Inside the plastic neck of an artificial leg, a hard lining must receive the animal's implanted steel pin: 6 mm across, fit g6, 16 mm long, with a flat 2.5 mm from its axis facing the rear. It takes 1.3 N m of twist from the pin and passes up to 100 N along it into the neck, which can be bored to suit, up to 10 mm wide and 17 mm deep. The lining is bedded there in epoxy, 0.1 mm a side. M3 set screws, usually two, in four holes at 90 degrees, 4.2 mm below the neck's top, press on the pin with 500 N each and also thread into a steel collar outside the neck; the joint gets wet, and 50 linings are needed a year.

The pin's twist is too much for screw friction on a 3 mm radius, so the bore copies the pin's flat. That settles the process: 316 bar is turned, milled, cross-drilled and tapped together with the collar, and the bore is broached last, which also removes the burrs of the cross holes.

The top 8 mm are 9 mm across, which gives the screws 1.5 mm of wall beside the round of the pin and 2 mm behind its flat. Below, the shank drops to 8 mm through a 45-degree shoulder. This bears the weight on the plastic: the shank's flat leaves 10.6 mm² of the full ring's π/4 × (81 − 64) = 13.4 mm², and 100 N over that is 9.4 MPa.

A flat on the shank, 3.4 mm from the axis, lets the lining enter one way only. It leaves 0.9 mm of steel over the bore's flat. The epoxy passes the twist to the neck: it holds about 190 mm² of the head at a radius of 4.5 mm and 155 mm² of the shank at 4 mm, so 1.3 N m shears it at 0.9 MPa. The flat only backs it up. Alone it would bear on one half, 8 mm long and 2.1 mm wide, and even an even pressure there would be 1300 / (8 × 2.1 × 1.05) = 74 MPa, too much for the plastic. The length of 16 mm uses the whole pin, and a 7 mm cone at the mouth leads it in.

The part in CadQuery (millimetres):

```python
"""Inner bushing. The top face is Z = 0."""

import math
import cadquery as cq

COLLAR_H = 8.4
PIN_D, PIN_MOUTH_D = 6, 7  # H7, made to suit the implant: here a 6 mm pin of fit g6
PIN_FLAT = 2.5  # from the axis to the pin's flat, which faces the rear; the bore has the same flat, and it carries the paw's twist
LINER_HEAD_D = 9  # the inner bushing
LINER_D, LINER_L, LINER_HEAD_L = 8, 16, 8  # its shank, under a 45 degree shoulder
LINER_FLAT, LINER_FLAT_L = 3.4, 8  # from the axis to the shank's flat, which lines up the holes and backs up the epoxy against twist
EDGE_BREAK = 0.3
SCREW_D = 3
SCREW_HOLES = 4
SCREW_DROP = COLLAR_H / 2  # under the top face
SCREW_ANGLES = [k * 360 / SCREW_HOLES for k in range(SCREW_HOLES)]


def pin_outline():
    """The implant pin's section: round, with its flat toward the rear."""
    half_flat = math.sqrt((PIN_D / 2) ** 2 - PIN_FLAT**2)
    return (
        cq.Workplane("XY")
        .moveTo(-PIN_FLAT, -half_flat)
        .threePointArc((PIN_D / 2, 0), (-PIN_FLAT, half_flat))
        .close()
    )


head, shank, mouth = LINER_HEAD_D / 2, LINER_D / 2, PIN_MOUTH_D / 2
bushing = (
    cq.Workplane("XZ")
    .polyline([
        (0, -mouth), (mouth, 0), (head, 0), (head, -LINER_HEAD_L), (shank, -LINER_HEAD_L - head + shank),
        (shank, EDGE_BREAK - LINER_L), (shank - EDGE_BREAK, -LINER_L), (0, -LINER_L)])
    .close()
    .revolve(360, (0, 0, 0), (0, 1, 0))
    .cut(pin_outline().extrude(-LINER_L))
)

flat = cq.Workplane("XY", origin=(-LINER_FLAT - head, 0, -LINER_L)).box(
    head, LINER_HEAD_D, LINER_FLAT_L, centered=(False, True, False))
bushing = bushing.cut(flat)

screw_hole = cq.Workplane("YZ", origin=(0, 0, -SCREW_DROP)).circle(SCREW_D / 2).extrude(LINER_HEAD_D)
for angle in SCREW_ANGLES:
    bushing = bushing.cut(screw_hole.rotate((0, 0, 0), (0, 0, 1), angle))

result = bushing
```
